- Job: stops a moving plate or collar at the mouth of a guide bore in an air slide, and keeps dust out of the bearing behind it.
- Datum: the body's face. The bore is 22.18 mm, with a groove 23.4 mm across from 2.0 to 3.5 deep; the bearing starts at 4.0.
- A 12.67 mm hardened shaft slides through, 38 mm each way, ten cycles a minute.
- The striking part must come to rest 3.05 mm ahead of the face. The collar is 28.6 mm across. The plate is larger than the bumper, but three counterbores 8.2 mm across open towards it, two centred 13.0 mm and one 15.9 mm from the shaft's axis.
- Blow: 0.07 J, estimated at 800 N.
- It has to go in and out by hand, without glue or screws.
- Oil mist, dust, up to 50 °C. Room outside the bore: 31 mm across.
- 4,000 a year.

Stop, seal and fastening all suit one elastic piece, so I mould it in polyurethane of 90 Shore A.

The head is 28.6 mm across and 3.05 high. Its striking ring has about 334 mm², so 800 N from the collar makes 2.4 N/mm². The plate's counterbores leave about 262 mm² in touch, so there 800 N makes 3.1 N/mm².

The wiper is a cone, 0.7 thick measured radially, that leans 25° outward. Its 12.5 bore is 0.17 under the shaft. It stands free in a groove and ends 0.45 below the striking face, so the blow doesn't reach it.

A 4.0 mm spigot fills the space up to the bearing. Its 23.2 bead snaps into the groove, about 0.5 a side larger than the bore. The bead's flank stands at 45°, so it strips from the mould once the core pin has left the spigot free to bend inward.

The part in build123d (millimetres):

```python
"""Bumper. It bears on the body at z = 0; the lip lies below the face that takes the blow. The bead's flank stands at 45 degrees, so that it strips from the mould."""

from math import radians, tan
from build123d import *

EDGE = 0.3
BEARING_SEAT_D = 22.18
BEAD_GROOVE_AT = 2.0
BUMPER_D, BUMPER_H = 1.125 * IN, 0.12 * IN
BUMPER_SPIGOT, BUMPER_BORE, BEAD_D, WIPER_D = 4.0, 18.2, 23.2, 12.5
WIPER_H, WIPER_T, WIPER_LEAN = 2.6, 0.7, 25
WIPER_GROOVE_D, WIPER_GROOVE_FLOOR, WIPER_WEB = 18.6, 0.3, 0.8


def half_section(*points):
    """A turned outline from (radius, z) points."""
    with BuildSketch(Plane.XZ) as outline:
        Polygon(*points, align=None)
    return outline.sketch


def under_wiper(z):
    """A point on the cone inside the wiper's lip."""
    return WIPER_D / 2 + (WIPER_H - z) * tan(radians(WIPER_LEAN)), z


BUMPER_INSIDE = [under_wiper(WIPER_H), under_wiper(WIPER_GROOVE_FLOOR - WIPER_WEB), (BUMPER_BORE / 2 - 0.1, WIPER_GROOVE_FLOOR - WIPER_WEB), (BUMPER_BORE / 2, -BUMPER_SPIGOT)]

r, seat, groove = BUMPER_D / 2, BEARING_SEAT_D / 2, WIPER_GROOVE_D / 2
crest = -BEAD_GROOVE_AT - (BEAD_D / 2 - seat)
with BuildPart() as bumper:
    revolve(half_section(
        (seat, 0), (r, 0), (r - 0.1, BUMPER_H - EDGE), (r - 0.1 - EDGE, BUMPER_H),
        (groove, BUMPER_H), (groove - EDGE, WIPER_GROOVE_FLOOR), (under_wiper(WIPER_GROOVE_FLOOR)[0] + WIPER_T, WIPER_GROOVE_FLOOR), (WIPER_D / 2 + WIPER_T, WIPER_H),
        *BUMPER_INSIDE, (seat - EDGE, -BUMPER_SPIGOT), (BEAD_D / 2, crest - 0.2), (BEAD_D / 2, crest), (seat, -BEAD_GROOVE_AT)), Axis.Z)

result = bumper.part
```
